This base carries the long axis of a wire-laying machine on a steel bed. Measure along from the first bed dowel and across from the ball screw's line, in mm.

- Bed: 6 mm dowels at 0 and 610, 105 across, their distance ±0.15; M8 threads at -40, 190, 420, 650, ±105 across.
- Two 20 mm rails at ±80, from -55 to 675, M5 every 60 from -20. Their feet lie 2 below the drive's feet. Guide blocks pass 2.6 above those feet, out to ±102.
- Drive: M6 at -70 (±33), 577 and 597 (±25), 688 (±35); 5 mm dowels at -70, 587, 688 (±17).
- Sensors: M3 at -31, 5, 651, 50.5 across on the side away from the bed dowels.

Keep within ±145 across and right of -90. Peak thrust is 2160 N. Thirty a year.

Rails and screw must run parallel, so one piece should locate both. I take ground S235 plate, 785 x 240 x 20 mm, and mill the rail grooves and the drive's dowel holes in one set-up. The grooves are 2 mm deep and 20.04 mm wide.

The bed's dowels may be 0.15 mm nearer or farther than drawn. Two round holes with 0.02 mm of room would jam. The first hole is therefore round, 6.02 mm, and the second a slot of 6.02 x 8.02 mm in line with it. The slot takes up 1 mm each way and only stops the base from turning.

Eight M8 screws hold the thrust by friction, 2160 / 8 = 270 N each. Their 13 mm heads reach in to 98.5 mm across, under the passing guide blocks, so they sit in counterbores 9 mm deep. Nickel plating protects the steel.

CAD program (FreeCAD, mm):

```python
"""X base. The origin lies on the top face and the ball screw's line, 35 to the right of the first bed dowel; x runs along, y across, z up."""

import FreeCAD as App
import Part
from FreeCAD import Vector

PITCH = {3: 0.5, 4: 0.7, 5: 0.8, 6: 1, 8: 1.25, 10: 1.5, 12: 1.75, 20: 2.5}  # ISO metric coarse
CLEARANCE = {3: 3.4, 4: 4.5, 5: 5.5, 6: 6.6, 8: 9, 10: 11, 12: 13.5}
COUNTERBORE = {3: 6.5, 4: 8, 5: 10, 6: 11, 8: 15, 10: 18, 12: 20}
TIGHT = 0.02  # holes for dowels and pressed rings are reamed this much under, or over on the side that slips
LEAD_IN = 0.5  # chamfer at the mouth of seats and dowel holes
DOWEL_SLOT = 2  # the second bed dowel stands in a slot this much longer than wide


class LARGE:  # HGR20 rails, HGH20CA blocks, 2010 ball screw, 400 W servo of 60 square
    rail_w = 20
    rail_h = 17.5
    rail_pitch = 60
    rail_screw = 5
    rail_sunk = 8.5
    rail_screw_l = 20
    groove = 2
    buffer = 10
    nut_l = 57
    nut_at = -28
    bolt = 6
    fixed = (40, 66)
    fixed_holes = ((10, 30), 25)
    end = (20, 86)
    end_hole = 33
    gap = 73
    bracket = (16, 86)
    bracket_hole = 35
    dowel = (5, 12)
    dowel_at = 17


RAIL_PLAY = 0.04  # of a rail in its groove
BASE_T, BASE_W, BASE_U = 20, 240, (-120, 665)
BASE_SCREWS, BASE_DOWELS = ((-75, 155, 385, 615), 105), (-35, 575)


class X:
    kit = LARGE
    stroke = 550
    rails = (-80, 80)
    rail_u = (-90, 640)
    rail_holes = 12
    sensors = ((-66, -30, 616), -50.5)
    tail = kit.nut_at - kit.nut_l - kit.buffer  # inner face of the end block
    head = kit.nut_at + stroke + kit.buffer  # inner face of the fixed block
    bracket = head + kit.fixed[0] + kit.gap


DOWN = Vector(0, 0, -1)


def both(size, about=0):
    return (about - size, about + size)


def spots(x, y, z):
    """Places at every combination of x, y and z (numbers or lists)."""
    xs, ys, zs = [v if isinstance(v, (tuple, list)) else [v] for v in (x, y, z)]
    return [Vector(u, v, w) for u in xs for v in ys for w in zs]


X_BASE_SCREWS = spots(BASE_SCREWS[0], both(BASE_SCREWS[1]), 0)
X_BASE_SEATS = spots(BASE_DOWELS, BASE_SCREWS[1], 0)


def rail_holes(axis):
    """Along a rail, from its middle."""
    return [(k - (axis.rail_holes - 1) / 2) * axis.kit.rail_pitch for k in range(axis.rail_holes)]


def base_screws(axis):
    """The screws that go into an axis's base: rails, the three blocks of the drive with their dowels, sensors."""
    kit = axis.kit
    rails = spots([sum(axis.rail_u) / 2 + u for u in rail_holes(axis)], axis.rails, -kit.groove)
    blocks = spots(axis.tail - kit.end[0] / 2, both(kit.end_hole), 0) + spots([axis.head + u for u in kit.fixed_holes[0]], both(kit.fixed_holes[1]), 0)
    bracket = spots(axis.bracket + kit.bracket[0] / 2, both(kit.bracket_hole), 0)
    dowels = spots((axis.tail - kit.end[0] / 2, axis.head + kit.fixed[0] / 2, axis.bracket + kit.bracket[0] / 2), both(kit.dowel_at), 0)
    sensors = spots(*axis.sensors, 0)
    return rails, blocks, bracket, dowels, sensors


def slab(x, y, z):
    """A box between limits."""
    return Part.makeBox(max(x) - min(x), max(y) - min(y), max(z) - min(z), Vector(min(x), min(y), min(z)))


def drill(part, diameter, places, depth):
    return part.cut([Part.makeCylinder(diameter / 2, depth, place, DOWN) for place in places])


def tap(part, size, places, depth, blind=False):
    """Threads at their major diameter; a blind one has three pitches of core hole below."""
    part = drill(part, size, places, depth)
    if blind:
        part = drill(part, size - PITCH[size], places, depth + 3 * PITCH[size])
    return part


def clear(part, size, places, depth, sunk=0):
    part = drill(part, CLEARANCE[size], places, depth)
    if sunk:
        part = drill(part, COUNTERBORE[size], places, sunk)
    return part


def seat(part, diameter, places, depth):
    """Reamed or bored holes with a lead-in."""
    part = drill(part, diameter, places, depth)
    return part.cut([Part.makeCone(diameter / 2 + LEAD_IN, diameter / 2, LEAD_IN, place, DOWN) for place in places])


def seat_and_slot(part, diameter, places, depth):
    """For two dowels far apart: a reamed hole locates, and a slot in line with it only keeps the piece from turning."""
    first, second = places
    part = seat(part, diameter, [first], depth)
    c, r = DOWEL_SLOT / 2, diameter / 2
    a, b = second + Vector(-c, -r, 0), second + Vector(c, -r, 0)
    d, e = second + Vector(c, r, 0), second + Vector(-c, r, 0)
    shape = Part.Wire([
        Part.LineSegment(a, b).toShape(),
        Part.Arc(b, second + Vector(c + r, 0, 0), d).toShape(),
        Part.LineSegment(d, e).toShape(),
        Part.Arc(e, second + Vector(-c - r, 0, 0), a).toShape(),
    ])
    part = part.cut(Part.Face(shape).extrude(DOWN * depth))
    mouth = [edge for edge in part.Edges if edge.CenterOfMass.distanceToPoint(second) < c + r]
    return part.makeChamfer(LEAD_IN, mouth)


def axis_base(part, axis, thickness):
    """Grooves that line the rails up, dowel holes that line screw and motor up with them, and the tapped holes of an axis."""
    kit = axis.kit
    rails, blocks, bracket, dowels, sensors = base_screws(axis)
    for y in axis.rails:
        part = part.cut(slab(both(2 * axis.stroke), both((kit.rail_w + RAIL_PLAY) / 2, y), both(kit.groove)))
    for size, places, reach in ((kit.rail_screw, rails, kit.rail_screw_l - kit.rail_h + kit.rail_sunk + 1.5),
                                (kit.bolt, blocks + bracket, 16), (3, sensors, 8)):
        blind = reach + 5 * PITCH[size] + kit.groove < thickness
        part = tap(part, size, places, reach if blind else thickness, blind)
    return seat(part, kit.dowel[0] - TIGHT, dowels, kit.dowel[1] / 2 + 1.5)


base = slab(BASE_U, both(BASE_W / 2), (-BASE_T, 0))
base = axis_base(base, X, BASE_T)
base = clear(base, 8, X_BASE_SCREWS, BASE_T, 9)
base = seat_and_slot(base, 6 + TIGHT, X_BASE_SEATS, BASE_T)

result = base
Part.show(result)
```
